In a robot's forearm a pair of these, one in front and one behind, joins the elbow servo to the hand.

- Datum: the elbow axis; distances run down the forearm, offsets from its centre line.
- The servo's side faces are 34 mm apart, with M3 threads 12 mm down, 11 to one side, and 36 mm down, 11 to the other.
- The hand's tang is also 34 mm thick. Its thread-forming 2.9 mm screws sit on the centre line at 198 and 212 mm.
- A round cover encloses everything, 25 mm in inside radius at its lower end, 222 mm down.
- Worst load: the servo's clutch slips at 3.5 N m, which is 12 N at the hand, 0.3 m from the axis. It acts square to the faces of the pair.
- 240 a year, to be kept light.

Servo and tang are equally thick, so the link can be a flat strip: 2.28 mm aluminium, laser-cut and tumbled, with nothing to bend. Turned half round, the same strip fits the other face.

The load bends the strips across their thin direction, but they are held at both ends and share it. Each takes 6 N and bends in an S over the 162 mm between the fixings: 6 x 81 = 490 N mm. At the upper tang screw 16.3 mm of width remains beside the hole, so the stress is 490 / (16.3 x 2.28² / 6) = 35 MPa, far below the alloy's yield.

The strip is 32 mm wide at the servo, to reach both offset holes, and tapers to 18 mm at the wrist to stay inside the cover. A slot of 90 x 10 mm runs down the middle. All screw holes are 3.4 mm.

The part in FreeCAD (millimetres):

```python
"""Forearm link."""

import FreeCAD as App
import Part
from FreeCAD import Vector

SHEET = 2.28  # aluminium sheet, sold as 0.090 inch
CLEAR = {3: 3.4, 4: 4.5, 5: 5.5, 6: 6.6, 8: 9}  # clearance holes for metric screws
FOREARM = 222
SERVO_SIDE_HOLES = [(-11, -12), (11, -36)]
TANG_SCREW_Z = (-198, -212)


def fillet_corners(plate, y, radius):
    """Round the upright edges of the plate that stand at y."""
    edges = [
        e for e in plate.Edges
        if abs(e.CenterOfMass.z - SHEET / 2) < 1e-4 and abs(e.CenterOfMass.y - y) < 1e-4
    ]
    return plate.makeFillet(radius, edges)


def make_slot(x, y, length, width):
    """A slot along y, centred on (x, y), as a solid to cut from the sheet."""
    r = width / 2
    top = y + length / 2 - r
    bottom = y - length / 2 + r
    wire = Part.Wire([
        Part.Arc(Vector(x + r, top, 0), Vector(x, top + r, 0), Vector(x - r, top, 0)).toShape(),
        Part.LineSegment(Vector(x - r, top, 0), Vector(x - r, bottom, 0)).toShape(),
        Part.Arc(Vector(x - r, bottom, 0), Vector(x, bottom - r, 0), Vector(x + r, bottom, 0)).toShape(),
        Part.LineSegment(Vector(x + r, bottom, 0), Vector(x + r, top, 0)).toShape(),
    ])
    return Part.Face(wire).extrude(Vector(0, 0, SHEET))


def make_forearm_link():
    corners = [(-16, -5), (-16, -50), (-9, 4 - FOREARM), (9, 4 - FOREARM), (16, -50), (16, -5)]
    points = [Vector(x, y, 0) for x, y in corners]
    link = Part.Face(Part.makePolygon(points + points[:1])).extrude(Vector(0, 0, SHEET))
    link = fillet_corners(link, -5, 4)
    link = fillet_corners(link, 4 - FOREARM, 3)

    for x, y in SERVO_SIDE_HOLES + [(0, z) for z in TANG_SCREW_Z]:
        link = link.cut(Part.makeCylinder(CLEAR[3] / 2, SHEET, Vector(x, y, 0)))
    return link.cut(make_slot(0, -105, 90, 10))


result = make_forearm_link()
Part.show(result)
```
